Please design the carrier for two friction rings in a motor's holding brake. Each ring is Ø116 to Ø133.5 and 2 mm thick, one on either side. When the brake closes they are squeezed between two plates by 1,044 N, with a friction of up to 0.4.

The carrier turns with a splined hub at up to 4,000 rpm and must slide along it freely, as the brake opens by only 0.25 mm. The hub has 20 straight-flanked teeth, Ø67 over the tips and Ø61 at the roots, flanks leaning 30°. Its leading end is 1.2 mm smaller all round, to find the carrier while that hangs loose during assembly.

Four fixed posts, Ø8, stand round it at radius 71.5. Low inertia is welcome. Yearly need: 5,000.

The two rings together pass up to 2 × 1,044 × 0.4 × 0.0624 = 52 Nm. At the spline's 32 mm radius that is 1,630 N, or about 80 N a tooth. Steel sheet of 2 mm carries it, and a progressive die punches spline and outline in DC01. Tumbling takes off the burrs that could catch on the hub.

The internal spline is the hub's form grown by 0.15 mm all round, so the disc slides without sticking.

The outside is Ø133.5, level with the friction rings. That leaves 0.75 mm to the posts in running. While the disc is loose, the posts let it stray at most 0.75 / cos 45° = 1.1 mm, which the hub's reduced end can still pick up.

Ten Ø10 holes at radius 42, between spline and friction rings, take out 12 g.

The model, in CadQuery:

```python
"""Brake disc."""

from math import atan2, cos, degrees, hypot, radians, sin, tan
import cadquery as cq

KEY_ANGLE = 90
DISC_T = 2
DISC_HOLE_D, DISC_HOLE_R = 10, 42
LINING_OD = 133.5
SPLINE_TEETH, SPLINE_D, SPLINE_DEPTH, SPLINE_FLANK, SPLINE_PLAY = 20, 64, 3, 30, 0.15


def polar(r, angle):
    return r * cos(radians(angle)), r * sin(radians(angle))


def turn(point, angle):
    return polar(hypot(*point), degrees(atan2(point[1], point[0])) + angle)


def spline_points(grow=0):
    """Corners of the straight-flanked spline, grown all round by grow."""
    half = SPLINE_D * sin(radians(90 / SPLINE_TEETH)) / 2 + grow / cos(radians(SPLINE_FLANK))
    lean = tan(radians(SPLINE_FLANK))
    side = [(SPLINE_D / 2 + h, half - h * lean) for h in (grow - SPLINE_DEPTH / 2, grow + SPLINE_DEPTH / 2)]
    tooth = [(r, -w) for r, w in side] + side[::-1]
    return [turn(p, KEY_ANGLE + k * 360 / SPLINE_TEETH) for k in range(SPLINE_TEETH) for p in tooth]


def spline(grow=0):
    points = spline_points(grow)
    return cq.Sketch().polygon(points + points[:1]).vertices().fillet(0.5).reset()


carrier = (
    cq.Workplane("XY")
    .circle(LINING_OD / 2)
    .polarArray(DISC_HOLE_R, 0, 360, SPLINE_TEETH // 2)
    .circle(DISC_HOLE_D / 2)
    .extrude(DISC_T)
    .cut(cq.Workplane("XY").placeSketch(spline(SPLINE_PLAY)).extrude(DISC_T))
)

result = carrier
```
